Between the shoulder and elbow of a robot arm, a straight link joins two collars, each with a bore of 86.2 mm, 26 mm deep; the floors of the two bores face each other 276 mm apart, and wires run through the middle. At the shoulder's peak the link sees 150 N m of bending, under which its ends may tilt by no more than 1 mrad to each other, since the lamp at the arm's end magnifies any tilt. Every gram here loads the shoulder motor, the air is dry, cable straps for 86 mm go round the outside, and 60 links are made a year.

Stiffness settles this link, not strength. A round tube is stiff in every direction and leaves its middle free for wires, and 6061 keeps it light, at about 0.6 kg.

The outside is 86 mm, which fits the straps and leaves 0.1 mm all round in the collars for glue. With a 3 mm wall, 150 N m tilts the ends by 150,000 × 276 / (69,000 × 674,500) = 0.9 mrad. A 2 mm wall would give 1.3 mrad and fail. The bending stress is only 9.6 MPa.

Drawn tube comes with this section, so nothing is machined between the collars. It is sawn and then faced to 276 mm, because its ends stop on the collars' floors and set the link's length. Drawn tube of this size may come 0.2 mm over on diameter, and more where it is out of round, which would fill the 86.2 mm bores and leave no room for glue. So the last 26 mm at each end are skimmed to 86 mm at most while that end is faced. A 0.6 mm chamfer on each outer edge helps it into the glue without scraping it off.

The model, in CadQuery:

```python
"""Upper arm tube. Drawn tube, bonded into a flared collar at each end; the shoulder's peak torque puts 1 MPa on the glue."""

import cadquery as cq

UPPER_ARM = 425
LARGE_REACH = 74.5
UPPER_TUBE_R = 43
UPPER_TUBE_WALL = 3
UPPER_TUBE_L = UPPER_ARM - 2 * LARGE_REACH

result = (
    cq.Workplane("XY")
    .circle(UPPER_TUBE_R)
    .extrude(UPPER_TUBE_L)
    .edges("%CIRCLE")
    .chamfer(0.6)
    .faces(">Z")
    .workplane()
    .hole(2 * (UPPER_TUBE_R - UPPER_TUBE_WALL))
)
```
